Design the rear half of a toy's gearbox, split vertically through its shafts. Positions are (across from the toy's centre, right positive; up from the floor), in mm.

- Axle: 14 up, on 4.4 journals from 10.4 to 13 each side. Its gear is 16.8 across.
- Gear shafts: 2 × 22, centred, 24.55 and 35.1 up. Their gears span −5.6 to 1.8 and −8.8 to −1.4, wheels 16.8 and hubs 3.8 across.
- Motor: axis 45.15 up, from 0 to 25 across, 20.1 long fore and aft, 15.1 high, with 6.1 end bosses and a terminal 6.6 behind the split.
- Front half: 2.7 holes for 2.3 × 8 tapping screws at (15.2, 30), (−15.2, 46) and (14, 57.2); 2.05 holes at (−14.4, 30) and (28.6, 51.5).
- Toy body: closed floor 4.5 up, in a well whose wall stands 12 behind the split; a screw post, top 17 up, 7 left of centre and 15.8 behind the split.

Tooth forces reach 5 N. 100,000 a year.

Since the split runs through every shaft, each bearing can be a half-round groove that draws straight from the mould. The train is laid in and closed. ABS is stiff enough for 5 N at the teeth, and the 1.5 mm walls follow the motor and gears.

The journals run in 4.55 mm bores. The gear shafts lie in 2.05 mm grooves with closed ends, so they need no clips. Pads inside the walls lengthen these seats. Ribs 1.2 mm thick stand beside the gears' hubs with 0.2 mm of play, because gears that run free would otherwise wander along their shafts.

The motor's room is 10.2 mm deep and 15.2 high, so its flats stop it turning. A notch lets the terminal out.

Three 4.6 mm bosses with 1.9 mm pilots take the screws, and two 1.8 mm pegs line up the halves before the screws pull. The foot is open and ends 4.7 mm up, since the body's floor closes it. A slotted ear, 2.5 mm thick, sits on the post.

The part in build123d (millimetres):

```python
"""Gearbox rear: x to the toy's right from its centre, y up from the floor, z back from the split.
In the constants' names, Y means across and Z means up."""

import math
from build123d import *

WALL = 1.5
DRAFT, SHUT_OFF = 0.6, 3  # on walls, and on notches where the mould's halves meet
PLAY = 0.2  # between a gear's hub and the rib beside it
SIDES = (-1, 1)
SCREW_L = 8
PILOT = 1.9
CLEAR = 2.7
BOSS = 4.6
JOURNAL = 4.4
PIN_D = 2
TYRE_D = 28
AXLE_Z = TYRE_D / 2
MODULE = 0.5
MOTOR_TEETH = 8
PINION_TEETH = 10
WHEEL_TEETH = 32
CENTRE_PLAY = 0.05
WHEEL_FACE = 2.5
PINION_FACE = 4.3
GEAR_HUB_L = 0.3
STAGE = MODULE * (PINION_TEETH + WHEEL_TEETH) / 2 + CENTRE_PLAY
SECOND_Z, FIRST_Z = AXLE_Z + STAGE, AXLE_Z + 2 * STAGE
MOTOR_Z = FIRST_Z + MODULE * (MOTOR_TEETH + WHEEL_TEETH) / 2 + CENTRE_PLAY
FIRST_Y = -8.5
SECOND_Y = -5.3
CASE_HALF = 11
CASE_DEPTH = 10.2
CASE_FOOT = 4.7
SHAFT_L = 22
CASE_SCREWS, CASE_PEGS = [(15.2, 30), (-15.2, 46), (14, 57.2)], [(-14.4, 30), (28.6, 51.5)]  # across and up
FOOT_AT, FOOT_Z, FOOT_T = (15.8, -7), 17, 2.6  # the rear foot from the axle; the front one lies opposite
MOTOR_FLATS = 15.1
MOTOR_L = 25
MOTOR_BOSS = 6.1
MOTOR_TAB = 6.6


def tan(degrees):
    return math.tan(math.radians(degrees))


def post(d, root, tip, x=0, y=0, draft=DRAFT):
    """A boss or core pin along z: d across at its tip, and wider toward its root by the draft."""
    place = Plane((x, y, root), x_dir=(1, 0, 0), z_dir=(0, 0, tip - root))
    if not draft:
        return Solid.make_cylinder(d / 2, abs(tip - root), place)
    return Solid.make_cone(d / 2 + abs(tip - root) * tan(draft), d / 2, abs(tip - root), place)


def pilot(mouth, end, x, y):
    """The cored hole for a tapping screw; it starts a little outside its boss."""
    start = mouth + math.copysign(0.5, mouth - end)
    return post(PILOT - 2 * abs(end - start) * tan(DRAFT), start, end, x, y)


def grown(points, by):
    """The polygon with every side moved outward."""
    sides = list(zip(points, points[1:] + points[:1]))
    sense = math.copysign(1, sum(a[0] * b[1] - a[1] * b[0] for a, b in sides))
    normals = [Vector(b[1] - a[1], a[0] - b[0]).normalized() * sense for a, b in sides]
    return [tuple(Vector(p) + (m + n) * (by / (1 + m.dot(n))))[:2] for p, m, n in zip(points, normals[-1:] + normals, normals)]


def prism(points, root, tip, draft=DRAFT):
    """A wall or pocket along z: the polygon at its tip, and wider toward its root by the draft."""
    ends = ((grown(points, abs(tip - root) * tan(draft)), root), (points, tip))
    return Solid.make_loft([Wire.make_polygon([(x, y, z) for x, y in outline]) for outline, z in ends], ruled=True)


def block(x0, x1, y0, y1, root, tip, draft=DRAFT):
    return prism([(x0, y0), (x1, y0), (x1, y1), (x0, y1)], root, tip, draft)


def case_room():
    low, high = MOTOR_Z - MOTOR_FLATS / 2 - 0.05, MOTOR_Z + MOTOR_FLATS / 2 + 0.05
    return [(-CASE_HALF, 0), (CASE_HALF, 0), (CASE_HALF, low), (MOTOR_L + 0.2, low), (MOTOR_L + 0.2, high), (-CASE_HALF, high)]


def lying(d, x0, x1, y):
    return Plane.YZ * post(d, x0, x1, y, 0, 0)


def case_notches(side):
    """Where the axle, the motor's bosses and its terminals pass through the gearbox's walls."""
    terminals = block(MOTOR_L - 1, MOTOR_L + 2.5, MOTOR_Z - 1.6, MOTOR_Z + 1.6, -side, side * (MOTOR_TAB + 1.2), SHUT_OFF)
    return [lying(JOURNAL + 0.15, -20, 20, AXLE_Z), lying(MOTOR_BOSS + 0.1, -3, 30, MOTOR_Z), terminals]


def under_case(side):
    """What lies below the open foot of a gearbox half."""
    return Pos(0, CASE_FOOT, 0) * Rot(-side * SHUT_OFF, 0, 0) * block(-40, 40, -20, 0, -30, 30, 0)


side = 1

back, room = side * CASE_DEPTH, case_room()
foot_x, foot_z = side * FOOT_AT[1], side * FOOT_AT[0]
with BuildPart() as half:
    add(prism(grown(room, WALL), 0, back + side * WALL) - under_case(side))
    ears = [(x, y, BOSS if side > 0 else BOSS + 1, SCREW_L if side > 0 else WALL) for x, y in CASE_SCREWS] + [(x, y, 4.2, 2) for x, y in CASE_PEGS]
    for x, y, d, length in ears:
        add(post(d, 0, side * length, x, y))
        web = (x - 1.1, x + 1.1, y - 4, y) if y > room[-1][1] else (*sorted((x, x - math.copysign(4, x))), y - 1.1, y + 1.1)
        add(block(*web, 0, side * length))
    add(block(foot_x - 3.4, foot_x + 3.4, FOOT_Z + 0.05, FOOT_Z + FOOT_T - 0.05, back, foot_z + side * 3))
    add(block(foot_x - CLEAR / 2, foot_x + CLEAR / 2, FOOT_Z - 1, FOOT_Z + 3, foot_z + side * 4, foot_z - side * CLEAR / 2), mode=Mode.SUBTRACT)
    add(prism(room, -side, back), mode=Mode.SUBTRACT)
    for wall in SIDES:  # bearing pads
        for y, reach, inner in ((AXLE_Z, 3.6, 10), (SECOND_Z, 1.7, 9.1), (FIRST_Z, 1.7, 9)):
            add(block(*sorted((wall * inner, wall * (CASE_HALF + 0.5))), y - reach, y + reach, back + side * 0.5, 0))
    add(block(-1.4, -0.2, room[2][1] - 0.3, room[-1][1] + 0.5, back + side * 0.5, 0))  # the motor's front seat
    near, far = GEAR_HUB_L + PLAY, WHEEL_FACE + PINION_FACE + GEAR_HUB_L + PLAY
    for x, y, rise in ((FIRST_Y + far, FIRST_Z, 2.3), (SECOND_Y - near - 1.2, SECOND_Z, 1.5), (SECOND_Y + far, SECOND_Z, 1.5)):  # ribs at the gears' hubs
        add(block(x, x + 1.2, y - 1.5, y + rise, back + side * 0.5, side * (PIN_D / 2 + 0.15)))
    notches = case_notches(side) + [lying(PIN_D + 0.05, -SHAFT_L / 2 - 0.15, SHAFT_L / 2 + 0.15, y) for y in (SECOND_Z, FIRST_Z)]
    notches += [pilot(0, SCREW_L + 1, x, y) if side > 0 else post(CLEAR, 1, -10, x, y, 0) for x, y in CASE_SCREWS]
    add(notches, mode=Mode.SUBTRACT)
    for x, y in CASE_PEGS:
        add(post(1.8, 0, -1.8, x, y, 2) if side > 0 else post(2.05, 1, -3, x, y, 0), mode=Mode.ADD if side > 0 else Mode.SUBTRACT)

result = half.part
```
